Behind a painting robot's column, a bracket holds the booth's hose bundle. This part joins the bracket's bar, its stay and the hose clamp. Datum: the corner where the column's wall, the bar's end face and the bar's top meet.

- Bar: steel angle, 50 rearward × 40 downward × 4 mm; its end face is free for joining.
- Stay: steel tube, 36 mm, coming down from the wall at 41° to the level. It needs a level seat 56 mm above the datum, centred 110 mm from the wall and 25 mm back along the bar.
- Clamp: base 59 × 30 mm, long side level, on the plane of the bar's end face and facing the bar's side. Two M6 screws, 162 and 202 mm from the wall, 10 mm above the datum.
- Load: 200 N from the hoses, any direction.
- Overspray and solvent; 600 a year.

Three neighbours meet this part on two planes at right angles, so one laser-cut blank with one bend does the job. S235 welds readily to the bar and stay, and paint protects it.

The 5 mm web lies against the bar's end. A strip 40 mm high covers the angle there and climbs at 23° toward the stay's seat. The bent ledge is 74 × 54 mm, since the mitred tube lands as an oval of 55 × 36 mm and needs room for its weld.

Beyond the ledge the web runs on as a tail, 72 × 60 mm, for the clamp. Five millimetres gives the M6 screws five full threads, so no nuts are needed.

A sideways pull of 200 N acts 132 mm from the bar's outer edge: 26,400 Nmm on the strip, about 170 MPa even if the stay carried nothing. S235 yields at 235.

The part in FreeCAD (millimetres):

```python
"""Bracket head, drawn upside down: x runs back along the bar, y rearward, and z down from the ledge's top. The brief's datum lies at (5, -109, 56)."""

import math

import FreeCAD as App
import Part
from FreeCAD import Vector


def tan(angle):
    return math.tan(math.radians(angle))


class Angle:
    """A bracket bent from sheet, on a radius of its thickness: the foot lies along x, and the leg stands along z."""

    def __init__(self, width, thick, foot, height):
        self.width = width
        self.thick = thick
        self.foot = foot
        self.height = height


BAR_SECTION = (50, 40, 4)
BAR_Z = 574
HEAD_TOP, HEAD_LEDGE, HEAD_FROM, HEAD_RISE = 630, Angle(74, 5, 54, 76), 72, 23
HEAD_TAIL, HEAD_STEP, HEAD_CORNER = 72, 16, 6  # the clamp's end
PIPE_CLAMP_HOLES = [Vector(0, (HEAD_LEDGE.width + HEAD_TAIL) / 2 + y, (HEAD_LEDGE.height + HEAD_STEP) / 2) for y in (-20, 20)]
PIPE_CLAMP_THREAD = 6


def head_web():
    """The head's upright plate, rearward and downward from the middle of its ledge."""
    half, edge, low, bar = HEAD_LEDGE.width / 2, 2 * HEAD_LEDGE.thick, HEAD_LEDGE.height, HEAD_TOP - BAR_Z
    root, tail, foot = -half - HEAD_FROM, half + HEAD_TAIL, bar + BAR_SECTION[1]
    points = [(-half, edge), (half, edge), (half, HEAD_STEP), (tail, HEAD_STEP), (tail, low), (-half, low), (-half, foot - HEAD_FROM * tan(HEAD_RISE)),
              (root, foot), (root, bar), (-half, bar - HEAD_FROM * tan(HEAD_RISE))]
    outline = Part.makePolygon([Vector(0, y, z) for y, z in points + points[:1]])
    web = Part.Face(outline).extrude(Vector(HEAD_LEDGE.thick, 0, 0))
    across = [e for e in web.Edges if abs(e.CenterOfMass.x - HEAD_LEDGE.thick / 2) < 0.1]
    corners = [e for e in across if e.CenterOfMass.y > tail - 1 or abs(e.CenterOfMass.z - low) < 1]
    return web.makeFillet(HEAD_CORNER, corners)


def bent_angle(size, height):
    """The angle with its leg cut off at the given height."""
    def point(x, z):
        return Vector(x, -size.width / 2, z)

    thick, bend = size.thick, 2 * size.thick
    inner = bend - thick * math.sqrt(0.5)
    outer = bend - bend * math.sqrt(0.5)
    section = Part.Wire([
        Part.makePolygon([point(bend, 0), point(size.foot, 0), point(size.foot, thick), point(bend, thick)]),
        Part.Arc(point(bend, thick), point(inner, inner), point(thick, bend)).toShape(),
        Part.makePolygon([point(thick, bend), point(thick, height), point(0, height), point(0, bend)]),
        Part.Arc(point(0, bend), point(outer, outer), point(bend, 0)).toShape(),
    ])
    return Part.Face(section).extrude(Vector(0, size.width, 0))


head = bent_angle(HEAD_LEDGE, HEAD_STEP).fuse(head_web()).removeSplitter()
for spot in PIPE_CLAMP_HOLES:
    head = head.cut(Part.makeCylinder(PIPE_CLAMP_THREAD / 2, HEAD_LEDGE.thick + 2, spot - Vector(1, 0, 0), Vector(1, 0, 0)))

result = head
Part.show(result)
```
